On one side of a rover, a 25 mm square beam that carries the camera mast runs fore and aft below the end of the suspension axle. Design the piece that hangs the beam from that axle. The axle is fixed, 19.95 mm in diameter, and its centre lies 40 mm above the beam's top face; its last 25 mm are free for this piece. The beam offers two upright M6 screws from below, 11 mm ahead of and behind the axle's centre. The beam's other end is bolted to the frame, 227 mm ahead. Pushing the mast down by hand loads this joint with about 175 N, up or down, and it must not rattle. One a year, dry outdoor use.

A solid block does this with three drilling directions and no bending, so I saw 62 mm from 25 x 40 mm flat bar in 6061 and drill it in a jig.

The 25 mm thickness matches the beam and uses all of the free axle. The cross bore is 20.5 mm, half a millimetre over the axle, because the beam's far end is bolted down too and the block must find its place between them. An M6 set screw from the top then presses on the axle and takes up that play.

Above the bore 11.7 mm is left, which gives the set screw nearly twice its diameter of thread. Beside the bore there is 9.7 mm on each side. The two M6 threads from below are 16 mm deep and end well short of the bore. At 175 N the stresses are negligible; the threads and the bore set the size.

CAD program (FreeCAD, mm):

```python
"""Beam hanger."""

import FreeCAD as App
import Part
from FreeCAD import Vector

TUBE = 25
BOTTOM = 302
PITCH = {3: 0.5, 4: 0.7, 5: 0.8, 6: 1, 8: 1.25}
PIVOT_Z = 342
HANGER_W, HANGER_H, HANGER_BOLT = 40, 62, 11
X = Vector(1, 0, 0)
Z = Vector(0, 0, 1)
BOTH = (-1, 1)


def hole(at, along, d, depth, **more):
    """A jig-drilled hole; more gives its tap."""
    return {"at": Vector(*at), "along": along, "d": d, "depth": depth, **more}


def tapped(at, along, m, depth, through=False):
    return hole(at, along, m - PITCH[m], depth + 4 * PITCH[m], tap=m, tap_depth=depth + (2 * PITCH[m] if through else 0))


def drill(part, holes):
    """Cuts holes in the part; threads are drawn at their major diameter."""
    for h in holes:
        part = part.cut(Part.makeCylinder(h["d"] / 2, h["depth"], h["at"], h["along"]))
        if "tap" in h:
            part = part.cut(Part.makeCylinder(h["tap"] / 2, h["tap_depth"], h["at"], h["along"]))
    return part.removeSplitter()


HANGER_DRILLING = ([hole((TUBE / 2, 0, PIVOT_Z - BOTTOM), -X, 20.5, TUBE + 8), tapped((0, 0, HANGER_H), -Z, 6, 12, True)]
                   + [tapped((0, s * HANGER_BOLT, 0), Z, 6, 16) for s in BOTH])

hanger = Part.makeBox(TUBE, HANGER_W, HANGER_H, Vector(-TUBE / 2, -HANGER_W / 2, 0))
hanger = drill(hanger, HANGER_DRILLING)

result = hanger
Part.show(result)
```
